A painting robot's hose, 28 mm across, runs beside the forearm and then hangs in a free loop to the gun. Something must lead it straight along the forearm, so that it neither sags nor rubs.

- The hose comes through a 40 mm hole in a mounting plate and slides to and fro as the wrist turns.
- On the plate sits a collar, 12 mm thick with a 48.2 mm bore, in line with the hole. It is the only support.
- The hose must be led for at least 700 mm from the plate.
- The forearm's axis is 170 mm away, and its fabric cover reaches 86 mm from that axis.
- The loop pulls sideways at the free end with up to 50 N.
- Solvent mist; the guide swings with the arm. 60 a year.

A plain tube supports the hose all round and has nothing for it to catch on. I saw it from 6061-T6 tube, 48 x 3 mm, and weld it into the collar, whose bore sets the outside diameter.

The 42 mm bore is wider than the plate's 40 mm hole, so the hose meets no step on its way out, and it has 14 mm of play to slide in. The length is 790 mm.

As a cantilever the tube sees 50 N × 790 mm on 4,490 mm³, or 9 MPa, and its end moves about 1 mm. Aluminium is thus stiff enough and keeps the swinging arm light. The forearm's cover stays 60 mm away.

Both ends have 0.3 mm chamfers outside for hands, and the plate's end has one inside for the hose. At the free end so small a chamfer would not do inside: the loop pulls the sliding hose over that edge with up to 50 N, and the chamfer's corners would chafe the hose. The inner edge there has a polished 2.5 mm radius instead. With the outer chamfer it leaves 0.2 mm of flat on the 3 mm wall.

The model, in CadQuery:

```python
"""Hose guide."""

import cadquery as cq

EDGE = 0.3  # break on cut edges that a hand meets, where the piece is too large to tumble

ELBOW_FRONT = 140
MOTOR_PLATE_T = 15
PLATE_FACE = ELBOW_FRONT + MOTOR_PLATE_T
GUIDE_D = 48
GUIDE_WALL = 3
GUIDE_END = 945
MOUTH_R = 2.5  # inner edge of the free end, polished, as the loop pulls the hose over it

bore, length = GUIDE_D - 2 * GUIDE_WALL, GUIDE_END - PLATE_FACE
guide = (
    cq.Workplane("XY")
    .circle(GUIDE_D / 2)
    .circle(bore / 2)
    .extrude(length)
    .faces("<Z")
    .edges()
    .chamfer(EDGE)
    .faces(">Z")
    .edges(cq.selectors.RadiusNthSelector(-1))
    .chamfer(EDGE)
    .faces(">Z")
    .edges(cq.selectors.RadiusNthSelector(0))
    .fillet(MOUTH_R)
)

result = guide
```
